Pressing a hand lever down at the front of a press must pull a rod up at the back. Design the piece between them. Distances count from its pivot.

- Pivot: a shoulder screw, 12 mm thick and 20 long, on a pad at the frame's left side. Nothing may reach inward past the pad's face.
- Hand lever: 12 mm bright round bar; its knob's centre is 672 mm in front.
- Rod: a ball-jointed rod end, held by an M8 bolt on the outer side, 105 mm behind.
- Stop: a fixed 10 mm dowel, 50.5 mm behind, stands 12 mm out of the frame. It must end the swing both ways, after 6.8 degrees in all.
- Normal hand force is up to 50 N; it must survive 200 N.
- 200 a year. The operator can touch it.

I cut it from 20 mm S235 plate. That thickness suits the pivot's shoulder and leaves room to bore a 12 mm socket for the lever into the front edge. The lever goes in 28 mm, and a 4 mm cross pin holds it.

The body is 34 mm high at the pivot and tapers to 22 at the rear. In front it narrows to a 15 mm neck, 192 mm out, then widens to 20 round the socket. The neck is the weakest place: 200 N x 480 mm = 96 N m gives 128 MPa, safe for S235.

The stop is a 16 mm hole round the 10 mm dowel. Its 6 mm of play at 50.5 mm is 6.8 degrees, so one hole ends the swing both ways. A tapped M8 hole takes the rod end.

A spot face under the screw's head, 0.3 mm deep in plate of exactly 20, keeps the rocker free on its shoulder. Rolled plate may be more than 0.3 mm too thick, and the screw would then clamp it: cut the spot face until 19.7 mm is left under the head, whatever depth that takes. All outline edges are chamfered 0.5 mm for the hand.

The model, in CadQuery:

```python
"""Trip rocker."""

import math
import cadquery as cq


def polar(r, angle, about=(0, 0)):
    return about[0] + r * math.cos(math.radians(angle)), about[1] + r * math.sin(math.radians(angle))


def swung(point, angle, about=(0, 0)):
    """A point that is given from `about`, turned anticlockwise round it."""
    return polar(point[1], angle + 90, polar(point[0], angle, about))


BROKEN = 0.5  # edges of cut pieces
WASHER = {5: (5.3, 10, 1), 8: (8.4, 16, 1.6), 16: (17, 30, 3), 20: (21, 37, 3)}  # ISO 7089
SHAFT_Z = 495
EDGE_R = 10
LATCH_AT = (-75, SHAFT_Z - 90)
LATCH_TURN = 11
LATCH_PIN_R = 62
CRANK_EYE_AT = (-71, 82)
LEDGE_PLAY = 0.4
CRANK_TURN = round(LATCH_TURN + math.degrees(LEDGE_PLAY / LATCH_PIN_R), 2)  # it takes up the play first
LEVER_X = -120
LEVER_Z = 1046
LEVER_SLOPE = 10.5
LEVER_D = 12
LEVER_IN = 28
LEVER_PIN_D = 4
LEVER_PIN_Z = 10
ROCKER_T, ROCKER_H, ROCKER_FRONT = 20, 22, 236
ROCKER_NOSE = [(44, 7.5, 60), (22, 10, 30), (0, 10, 2)]  # neck and socket: from the front, half height
ROCKER_SPOT_D = 20
ROCKER_SPOT_IN = 0.3
ROCKER_BACK, ROCKER_HUB_H, ROCKER_PIVOT_D, ROCKER_END, ROCKER_SWEEP_R = 105, 34, 12, 12, 200
ROD_END_D = 8  # bore in the ball (H7)
ROD_END_B = 12  # ball width
ROD_X = LEVER_X - ROCKER_T / 2 - WASHER[8][2] - ROD_END_B / 2
ROD_TOP = (ROD_X, LEVER_Z - polar(ROCKER_BACK, LEVER_SLOPE)[1])
ROD_FOOT, ROD_PULLED = (swung(CRANK_EYE_AT, -turn, LATCH_AT) for turn in (0, CRANK_TURN))
ROD_LIFT = math.dist(ROD_TOP, ROD_FOOT) - math.dist(ROD_TOP, ROD_PULLED)
LEVER_TURN = round(LEVER_SLOPE - math.degrees(math.asin((LEVER_Z - ROD_TOP[1] - ROD_LIFT) / ROCKER_BACK)), 2)
LEVER_STOP_D = 10
LEVER_STOP_HOLE = 16
LEVER_STOP_R = round((LEVER_STOP_HOLE - LEVER_STOP_D) / math.radians(LEVER_TURN), 1)

half = [
    (ROCKER_BACK + ROCKER_END, ROCKER_H / 2, EDGE_R),
    (0, ROCKER_HUB_H / 2, ROCKER_SWEEP_R),
    (-ROCKER_BACK, ROCKER_H / 2, ROCKER_SWEEP_R),
]
half += [(back - ROCKER_FRONT, *corner) for back, *corner in ROCKER_NOSE]
corners = [(y, z) for y, z, r in half] + [(y, -z) for y, z, r in reversed(half)]

outline = cq.Sketch().polygon(corners + corners[:1])
for y, z, r in half:
    pair = cq.selectors.NearestToPointSelector((y, z, 0)) + cq.selectors.NearestToPointSelector((y, -z, 0))
    outline = outline.reset().vertices(pair).fillet(r)

near_side = cq.Workplane("YZ", origin=(-ROCKER_T / 2, 0, 0))
far_side = cq.Workplane("YZ", origin=(ROCKER_T / 2, 0, 0))
front = cq.Workplane("XZ", origin=(0, -ROCKER_FRONT, 0))

rocker = near_side.placeSketch(outline).extrude(ROCKER_T)
rocker = rocker.faces("|X").edges().chamfer(BROKEN)
rocker = (
    rocker.copyWorkplane(far_side)
    .pushPoints([(0, 0)])
    .hole(ROCKER_PIVOT_D)
    .pushPoints([(LEVER_STOP_R, 0)])
    .hole(LEVER_STOP_HOLE)
    .pushPoints([(ROCKER_BACK, 0)])
    .hole(ROD_END_D)  # M8
)
rocker = rocker.copyWorkplane(near_side).circle(ROCKER_SPOT_D / 2).cutBlind(ROCKER_SPOT_IN)
rocker = rocker.copyWorkplane(front).pushPoints([(0, 0)]).hole(LEVER_D, LEVER_IN + 1)  # H7, for bright bar h9
rocker = rocker.copyWorkplane(far_side).pushPoints([(LEVER_IN - LEVER_PIN_Z - ROCKER_FRONT, 0)]).hole(LEVER_PIN_D)

result = rocker
```
